A 400 W servo motor turns a robot's forearm through a spur pair, and this is the gear on the motor. Its mate has module 1.5, 30 teeth and a 14 mm face that lies 19 to 33 mm from the motor's flange, at 37.5 mm between axes. The motor shaft is 14 mm thick and 30 mm long, with a 5 mm key and no thread in its end; from 12 to 37 mm above the flange, the gear runs in a 40 mm bore. Peak torque is 3.8 N m at up to 4300 rpm with frequent reversals, in grease, and the yearly need is 400.

The centre distance leaves 20 teeth, 33 mm over the tips, which clears the bore by 3.5 mm. Tooth force is 3.8 / 0.015 = 253 N, or 253 / (14 × 1.5 × 0.32) ≈ 38 MPa at the root. Constant reversal wears the flanks, so the gear is case-hardened 16MnCr5, hobbed, with its bore ground afterwards.

The teeth begin 19 mm out, so a 26 mm hub reaches back to 7 mm from the flange and gives the shaft 23 mm of seat. The keyway leaves about 3.5 mm of metal under the tooth roots. As the shaft's end has no thread, an M4 set screw in the hub, opposite the key, holds the gear lengthwise. It stands clear of the teeth.

The part in build123d (millimetres):

```python
"""Axis 4 driver gear."""

import math
from typing import NamedTuple
from build123d import *

X, Y, Z = Vector(1, 0, 0), Vector(0, 1, 0), Vector(0, 0, 1)
CUT = Mode.SUBTRACT
LEAD_IN = 0.8
EDGE = 0.5
REAM_UNDER = 0.2
GLAND = 1.4  # a 45 degree gland of so many cords squeezes its O-ring by 18% and is 80% full
FINE_PITCH = {20: 1.5}
PITCH = {3: 0.5, 4: 0.7, 5: 0.8, 6: 1, 8: 1.25, 10: 1.5, 12: 1.75, 16: 2, **FINE_PITCH}
TAP_DRILL = {3: 2.5, 4: 3.3, 5: 4.2, 6: 5, 8: 6.8, 10: 8.5, 12: 10.2, 16: 14, 20: 18.5}
CLEARANCE = {3: 3.4, 4: 4.5, 5: 5.5, 6: 6.6, 8: 9, 10: 11, 12: 13.5, 16: 17.5}
COUNTERBORE = {3: 6.5, 4: 8, 5: 10, 6: 11, 8: 15, 10: 18, 12: 20, 16: 32}


def along(way, x=0.0, y=0.0, z=0.0):
    """The place at x, y, z whose own z points that way."""
    return Plane((x, y, z), x_dir=Y if way.X else X, z_dir=way).location


def circle(at, pcd, count, start=0.0):
    return [at * Rot(0, 0, start + 360 * k / count) * Pos(pcd / 2, 0, 0) for k in range(count)]


FLIP = Rot(180, 0, 0)


class Cut(NamedTuple):
    """A round cut from the mouth at, whose z points out of the metal. kind: drill, dimple (blind), tap, ream, spot (flat-bottomed),
    face, bore, groove (in a bore), seat (H7, with a lead-in), or gland (only the lead-in, of a seat that is bored from its other end). cored: the diameter that is open beforehand.
    through: a tap or reamer runs out. island: the diameter that a face leaves standing. cord: of an O-ring that a flange squeezes into a lead-in.
    edge: the chamfer that breaks its mouth."""
    name: str
    kind: str
    at: Location
    d: float
    depth: float
    cored: float = 0
    through: bool = False
    island: float = 0
    cord: float = 0
    edge: float = 0

    @property
    def lead_in(self):
        return GLAND * self.cord or self.edge or LEAD_IN


class Screws(NamedTuple):
    """A set of cap screws in a link's frame: seats lie under the heads, and the thread begins grip below them."""
    name: str
    size: int
    length: int
    grip: float
    frame: Location
    seats: list

    @property
    def copies(self):
        return [f"{self.name}-{k + 1}" for k in range(len(self.seats))]

    def clear(self, start=0.0, through=None):
        """Clearance holes, from start below the heads."""
        depth = self.grip - start if through is None else through
        return [Cut(self.name, "drill", s * Pos(0, 0, -start), CLEARANCE[self.size], depth) for s in self.seats]

    def sunk(self, depth, d=0.0):
        """Counterbores or spot faces for the heads."""
        return [Cut(self.name, "spot", s * Pos(0, 0, depth), d or COUNTERBORE[self.size], depth) for s in self.seats]

    def tapped(self, through=0.0):
        depth = through or math.ceil(self.length - self.grip + 2 * PITCH[self.size])
        return [Cut(self.name, "tap", s * Pos(0, 0, -self.grip), self.size, depth, through=bool(through)) for s in self.seats]


def stud_hole(name, at, size, depth, through=False):
    return Cut(name, "tap", at, size, depth, through=through)


def drill_depth(cut):
    """Taps and reamers in blind holes need drilled room under their tips."""
    return cut.depth + (0 if cut.through else 2 * PITCH[cut.d] if cut.kind == "tap" else 1 if cut.kind == "ream" else 0)


def spun(points, at=Location()):
    """The solid of an (r, z) outline about the z of at."""
    return Solid.revolve(Face(Wire.make_polygon([(r, 0, z) for r, z in points])), 360, Axis.Z).moved(at)


def cutter(cut):
    if cut.kind == "land":
        outline = Wire.make_polygon([(x, y, 0) for x, y in rect(cut.x0, cut.x1, cut.y0, cut.y1)])
        return Solid.extrude(Face(outline).fillet_2d(cut.r, outline.vertices()), Z * cut.depth).moved(cut.at)
    r, deep = cut.d / 2, -cut.depth
    if cut.kind in ("tap", "ream") and not cut.through:
        core, end = (TAP_DRILL[cut.d] if cut.kind == "tap" else cut.d - REAM_UNDER) / 2, -drill_depth(cut)
        return spun([(0, 0), (r, 0), (r, deep), (core, deep), (core, end), (0, end - core * math.tan(math.radians(20)))], cut.at)
    if cut.kind == "dimple":
        return spun([(0, 2), (r, 2), (r, deep), (0, deep - r * math.tan(math.radians(31)))], cut.at)
    if cut.kind == "seat":
        return spun([(0, 0), (r + cut.lead_in, 0), (r, -cut.lead_in), (r, deep), (0, deep)], cut.at)
    if cut.kind == "gland":
        return spun([(0, 0), (r + cut.lead_in, 0), (r - 1, -cut.lead_in - 1), (0, -cut.lead_in - 1)], cut.at)
    return spun(rect(cut.island / 2, r, deep, 0), cut.at)


def machine(cuts):
    """Takes faces, bores and holes out of the part in hand."""
    cuts = [*cuts, *[c._replace(kind="gland") for c in cuts if c.kind in ("drill", "spot") and c.edge]]
    for kinds in (("land",), ("face",), ("bore",), ("seat",), ("gland", "groove", "spot"), ("drill", "dimple", "tap", "ream")):
        if tools := [cutter(c) for c in cuts if c.kind in kinds]:
            add(tools, mode=CUT)


def turn(points, at=Location(), mode=Mode.ADD):
    """Revolves an (r, z) outline about the z of at."""
    with BuildSketch(Plane(at * Rot(90, 0, 0))) as outline:
        with BuildLine():
            Polyline(*points, close=True)
        make_face()
    revolve(outline.sketch, Axis(at), mode=mode)


def slab(points, z0, z1, at=Location(), r=0.0, taper=0.0, mode=Mode.ADD):
    """Extrudes a polygon with corners of radius r from z0 to z1 of at."""
    with BuildSketch(Plane(at * Pos(0, 0, z0))) as outline:
        with BuildLine():
            Polyline(*points, close=True)
        make_face()
        if r:
            fillet(outline.vertices(), r)
    extrude(outline.sketch, amount=abs(z1 - z0), dir=Plane(at).z_dir * math.copysign(1, z1 - z0), taper=taper, mode=mode)


def rect(x0, x1, y0, y1):
    return [(x0, y0), (x1, y0), (x1, y1), (x0, y1)]


class Lathe(NamedTuple):
    """A turned piece from z = start: outside and inside are steps (diameter, up to z). Every corner that stands out is chamfered."""
    start: float
    outside: list
    inside: list = []
    edge: float = EDGE

    @property
    def end(self):
        return self.outside[-1][1]

    def side(self, steps, out):
        points, z = [], self.start
        for k, (d, to) in enumerate(steps):
            r = d / 2
            drops = [out * (r - steps[j][0] / 2) if 0 <= j < len(steps) else 9 for j in (k - 1, k + 1)]
            first, last = (min(self.edge, drop / 2) if drop > 0.3 else 0 for drop in drops)
            points += [(r - out * first, z), (r, z + first)] if first else [(r, z)]
            points += [(r, to - last), (r - out * last, to)] if last else [(r, to)]
            z = to
        return points

    @property
    def outline(self):
        inner = self.side(self.inside, -1) if self.inside else [(0, self.start), (0, self.end)]
        return self.side(self.outside, 1) + inner[::-1]


class Spur(NamedTuple):
    """Involute teeth of 20 degrees from z0 to z1."""
    module: float
    teeth: int
    z0: float
    z1: float
    backlash: float = 0.1

    @property
    def pitch_r(self):
        return self.module * self.teeth / 2

    @property
    def tip_d(self):
        return self.module * (self.teeth + 2)


def hob(gear):
    """Cuts the tooth gaps; a tooth stands on +x."""
    angle, r = math.radians(20), gear.pitch_r
    base, root, tip = r * math.cos(angle), r - 1.25 * gear.module, r + 1.2 * gear.module
    involute = lambda a: math.tan(a) - a
    half_gap = lambda at: (math.pi * gear.module / 2 + gear.backlash) / (2 * r) - involute(angle) + involute(math.acos(min(base / at, 1)))
    foot = max(base, root + 0.3 * gear.module)
    flank = [(at * math.cos(half_gap(at)), at * math.sin(half_gap(at))) for at in (foot + (tip - foot) * k / 5 for k in range(6))]
    floor = (root, root * math.sin(half_gap(foot)) - 0.2 * gear.module)
    with BuildSketch() as gap:
        with BuildLine():
            Spline(*flank)
            Spline(*[(x, -y) for x, y in flank])
            Line(flank[-1], (flank[-1][0], -flank[-1][1]))
            Polyline(flank[0], floor, (floor[0], -floor[1]), (flank[0][0], -flank[0][1]))
        make_face()
    with BuildSketch(Plane.XY.offset(gear.z0)) as gaps:
        with PolarLocations(0, gear.teeth, start_angle=180 / gear.teeth):
            add(gap.sketch)
    extrude(gaps.sketch, amount=gear.z1 - gear.z0, mode=CUT)


KEYS = {10: (3, 1.4), 12: (4, 1.8), 14: (5, 2.3), 17: (5, 2.3), 19: (6, 2.8), 22: (6, 2.8)}  # DIN 6885: width, depth in the hub


def keyway(bore, z0, z1):
    wide, deep = KEYS[round(bore)]
    slab(rect(0, bore / 2 + deep, -wide / 2, wide / 2), z0, z1, mode=CUT)


class Servo(NamedTuple):
    """An AC servo motor: its flange face is z = 0, its shaft points to +z and its leads leave on +x."""
    side: float
    pilot: float
    pcd: float
    bolt: int
    flange: float
    shaft: float
    shaft_l: float
    stator_l: float
    brake_l: float
    encoder_l: float
    sockets: tuple = ()
    cap: float = 0.86  # the encoder cap, as a share of the side
    built_in: bool = False  # it has a tapped flange, and flat sockets in place of flying leads

    @property
    def length(self):
        return self.stator_l + self.brake_l + self.encoder_l

    @property
    def leads(self):
        """Where the power and the encoder lead leave."""
        return along(X, self.side / 2, 0, 24 - self.stator_l - self.brake_l) if self.sockets else along(X, self.side / 2, 0, 10 - self.stator_l), along(X, (self.cap / 2 - 0.03 * (not self.built_in)) * self.side, 0, self.encoder_l / 2 - self.length)

    def screws(self, name, length, frame, place):
        return Screws(name, self.bolt, length, self.flange, frame, circle(place * Pos(0, 0, -self.flange) * FLIP, self.pcd, 4, 45))


SERVO_60L = Servo(60, 50, 70, 5, 7, 14, 30, 78, 30, 20)  # 400 W
DRIVER_4 = Spur(1.5, 20, 19, 33)
DRIVER_4_SCREW = stud_hole("Set screw", along(-X, -13, 0, 13), 4, 7, through=True)
DRIVER_4_BLANK = Lathe(7, [(26, DRIVER_4.z0), (DRIVER_4.tip_d, DRIVER_4.z1)], [(SERVO_60L.shaft, DRIVER_4.z1)], edge=0.3)
blank = DRIVER_4_BLANK
gear = DRIVER_4
cuts = [DRIVER_4_SCREW]
keyed = True

with BuildPart() as piece:
    turn(blank.outline)
    hob(gear)
    if keyed:
        keyway(blank.inside[0][0], blank.start, blank.end)
    machine(cuts)

result = piece.part
```
